Between a drone motor and the four posts that hold it up sits an adapter, because the two bolt patterns differ. Centred on the motor axis, the posts stand at ±17 mm in both directions and end in M3 studs 4 mm long, which must not press on the motor's foot. The foot is 56 mm in diameter and has four M4 threads on a 35 mm circle, on the axes midway between the posts. Over each stud it has a recess 3.5 mm wide and 1 mm deep. At its centre are a 22 mm bearing and a turning screw head, which must stay free. The rotor lifts with 100 N and rocks with up to 5 N m. The need is 240 a year.

Both patterns fit on one flat disc, so it can be laser-cut from 6061-T6 sheet, with the M3 holes tapped afterwards. A thickness of 4 mm gives the studs their full thread and ends nominally flush with them. Sheet and studs both vary a little, but a stud that stands proud ends in the foot's recess, so nothing pushes the motor off its seat.

The worst post carries 100 / 4 N of thrust plus, when the motor rocks across the diagonal, 5 N m / 48 mm, about 129 N in all, which is little for an M3 thread 4 mm deep.

The disc is 60 mm in diameter. That leaves 4.5 mm of metal outside the M3 holes and supports the whole foot. A 23 mm centre hole clears the bearing and the screw head. The M4 screws pass through 4.5 mm holes from the post side, where their heads sit between the posts. The disc is tumbled and left bare.

CAD program (FreeCAD, mm):

```python
"""Motor disc."""

import FreeCAD as App
import Part
from FreeCAD import Vector
import math

CLEAR = {3: 3.4, 4: 4.5, 5: 5.5}
POST_GRID = 34
DISC_D, DISC_T, MOTOR_PCD = 60, 4, 35
DISC_BORE = 23  # clears the motor's lower bearing
SIDES = (-1, 1)


def polar(radius, angle):
    return radius * math.cos(math.radians(angle)), radius * math.sin(math.radians(angle))


def grid(width, length, x=0, y=0):
    return [(x + i * width / 2, y + j * length / 2) for i in SIDES for j in SIDES]


def holes(points, d):
    return [Part.makeCylinder(d / 2, DISC_T + 2, Vector(x, y, -1)) for x, y in points]


MOTOR_HOLES = [polar(MOTOR_PCD / 2, 90 * k) for k in range(4)]

part = Part.makeCylinder(DISC_D / 2, DISC_T)
part = part.cut(
    holes([(0, 0)], DISC_BORE)
    + holes(MOTOR_HOLES, CLEAR[4])
    + holes(grid(POST_GRID, POST_GRID), 3)
)

result = part
Part.show(result)
```
